- Wall between the operator's knee room and the control cabinet of a coil winder. It keeps wire clippings and knees away from the electrics.
- It is also where the scrap drawer comes to rest when pushed shut by hand.
- Datum: X from the machine's middle plane, Z from the floor, Y 0 on the front faces of two posts.
- Posts: X 497 to 577 on each side, with M5 threads at X ±548, Z 184.5, 383.5 and 582.5.
- A tab, flush with the posts, has one more M5 thread at X 0, Z 184.5.
- Side rails run forward from the posts at X 507 to 577. The lower ones have their top at Z 157, the upper ones their underside at Z 610.
- Cross rails join the two posts at the same heights, from X -497 to 497. Their front faces are flush with the posts, and their long corners are rounded to 8 mm.
- Side panels: inner faces at X ±578.
- Drawer: 715 wide, Z 505 to 608.5, meets the wall from the front.
- Yearly need: 150.

A flat sheet is enough here, since the posts and the tab give it seven fixing points in one plane. It is laser-cut from 1.5 mm DC01 and painted; without bends it lies flat against the posts.

- **Outline.** 1,150 x 451 mm. That leaves 1 mm to the side rails above and below, and 3 mm to each side panel, so it can be laid against the posts without being sprung.
- **Seals.** The sheet alone would not keep clippings out. It ends 1 mm short of the cross rails too, and their rounded corners widen that to √(8² + 9²) - 8 = 4 mm, above and below, from post to post. So a self-adhesive soft foam strip, 12 x 12 mm, is stuck on the back after painting, along both edges between the posts. It stands 3 mm past the edge, so that the rail squeezes it by 2 mm; the lower strip is parted for the tab. Each end is cut 3 mm over length, so that it presses into the post's rounded corner or against the tab.
- **Screws.** Three 5.5 mm holes at each end and one at the bottom middle, which halves the 1,096 mm between the end rows. There is none at the top middle: an M5 button head stands 2.75 mm proud and would meet the drawer before the sheet does.
- **What I accept.** The top edge is therefore free between the posts and will spring if the drawer is slammed.
- **Handling.** 1.15 x 0.451 x 0.0015 m³ of steel weighs 6 kg, which one person can hold in place. The corners are rounded to 2 mm.

The model, in CadQuery:

```python
"""Knee panel.

Drawn with Y from the front of the machine, where the posts' front faces lie at 465, and Z from the floor.
The result has its own origin, 0.8 in front of those faces and 158 above the floor.
"""

import cadquery as cq


def pm(half, centre=0):
    return (centre - half, centre + half)


def mid(span):
    return (span[0] + span[1]) / 2


def size(span):
    return span[1] - span[0]


def row(count, pitch, centre=0):
    return [centre + (k - (count - 1) / 2) * pitch for k in range(count)]


CLEARANCE = {3: 3.4, 4: 4.5, 5: 5.5, 6: 6.6, 8: 9, 10: 11}
SHEET = 1.5
FRAME_Z = (107, 660)
TUBE = 50
MID_POST_Y = (465, 525)
LOW_RAIL_Z, HIGH_RAIL_Z = (FRAME_Z[0], FRAME_Z[0] + TUBE), (FRAME_Z[1] - TUBE, FRAME_Z[1])
KNEE_X, KNEE_Z = pm(575), (LOW_RAIL_Z[1] + 1, HIGH_RAIL_Z[0] - 1)
KNEE_SCREW_X, KNEE_SCREW_ZS = 548, row(3, 199, mid(FRAME_Z))
KNEE_SCREWS = [(x, z) for x in pm(KNEE_SCREW_X) for z in KNEE_SCREW_ZS] + [(0, KNEE_SCREW_ZS[0])]

# A piece drawn from the machine's sizes gets its origin in the middle of its underside; datum is where that lies in the machine.
datum = cq.Vector(mid(KNEE_X), 464.2, KNEE_Z[0])

back = cq.Workplane("XZ", origin=(0, MID_POST_Y[0], 0))

# The foam strips along the top and bottom of its back are stuck on after painting, and are not drawn.
panel = (
    back.center(mid(KNEE_X), mid(KNEE_Z))
    .rect(size(KNEE_X), size(KNEE_Z))
    .extrude(SHEET)
    .edges("|Y")
    .fillet(2)
)
holes = back.pushPoints(KNEE_SCREWS).circle(CLEARANCE[5] / 2).extrude(SHEET)

result = panel.cut(holes).translate(-datum)
```
